The rear corners of the truck's plastic hood need something firm to be held down to. Take the middle of the hood's 6.6 mm hole, on the hood's underside, as datum, with "down" square to the hood.

- The hood is 3 mm thick there, with a 1.6 mm washer on top.
- The steel bulkhead that must carry your part has its front face 26 mm behind the datum. Its upper edge lies 18 mm down.
- A removable lid rests on that edge. Its front edge is 20 mm behind the datum, 16 to 18 mm down. Stay clear of it so that it lifts off.

Somebody will lean on the hood: allow 300 N downward at the hole. The hood comes off at every service, and nobody can reach underneath while it is on. Indoor use, some washing. We need 400 a year.

The hood can only be fastened from above, so the thread has to be in this part. A 12.7 mm S235 plate stands on edge and takes an M6 thread, 16 mm deep, in its upper edge. That leaves 3.3 mm of steel on each side of the screw, and no nut is needed.

The profile is laser-cut, so the step that avoids the lid costs nothing. The upper part reaches only 12 mm back, 8 mm short of the lid. From 24 mm down, 6 mm below the lid's underside, the foot runs back to the bulkhead and is welded there over 21 mm of height. The 300 N at 26 mm bends that foot with 7.8 Nm / 933 mm³ = 8 MPa, so thickness is set by the thread and not by the load.

The thread is tapped in a jig, and the part is powder-coated with the chassis after welding. A plug keeps the powder out of the thread, where it would jam the screw.

The part in build123d (millimetres):

```python
"""Hood tab."""

import math
from build123d import *

T13 = 12.7
PITCH = {3: 0.5, 4: 0.7, 5: 0.8, 6: 1, 8: 1.25, 10: 1.5, 12: 1.75, 16: 2}
BAY_FRONT = 218
DECK_SCREW_X = 192
CUT = Mode.SUBTRACT


def rounded(corners):
    """A polygon's face; a corner given as (x, y, r) has that radius."""
    points, ends = [Vector(*c[:2]) for c in corners], []
    for k, (corner, p) in enumerate(zip(corners, points)):
        r = corner[2] if len(corner) > 2 else 0
        a, b = (points[k - 1] - p).normalized(), (points[(k + 1) % len(points)] - p).normalized()
        half = math.radians(a.get_angle(b)) / 2
        ends.append((p + a * (r / math.tan(half)), p + (a + b).normalized() * (r / math.sin(half) - r), p + b * (r / math.tan(half))) if r else (p, None, p))
    edges = []
    for (start, middle, end), following in zip(ends, ends[1:] + ends[:1]):
        if middle is not None:
            edges.append(Edge.make_three_point_arc(start, middle, end))
        if (following[0] - end).length > 1e-6:
            edges.append(Edge.make_line(end, following[0]))
    face = Face(Wire(edges))
    return face if face.normal_at().Z > 0 else -face


def outline(*corners, mode=Mode.ADD):
    add(rounded(corners), mode=mode)


def spun(*profile):
    """The solid that a profile of (radius, z) sweeps about z."""
    return Solid.revolve(Plane.XZ * rounded(profile), 360, Axis.Z)


def turn(*profile, mode=Mode.ADD):
    add(spun(*profile), mode=mode)


def tapped(places, size, depth):
    """Blind threads, drilled three pitches deeper."""
    core, deep = round(size - PITCH[size] + 0.01, 1) / 2, depth + 3 * PITCH[size]
    with Locations(*places):
        turn((0, 1), (size / 2, 1), (size / 2, -depth), (core, -depth), (core, -deep), (0, -deep - 0.6 * core), mode=CUT)


with BuildPart() as tab:
    with BuildSketch(Plane.XZ):
        outline((-12, 0), (12, 0), (12, -24, 3), (BAY_FRONT - DECK_SCREW_X, -24), (BAY_FRONT - DECK_SCREW_X, -45), (-12, -45, 10))
    extrude(amount=T13 / 2, both=True)
    tapped([Pos()], 6, 16)

result = tab.part
```
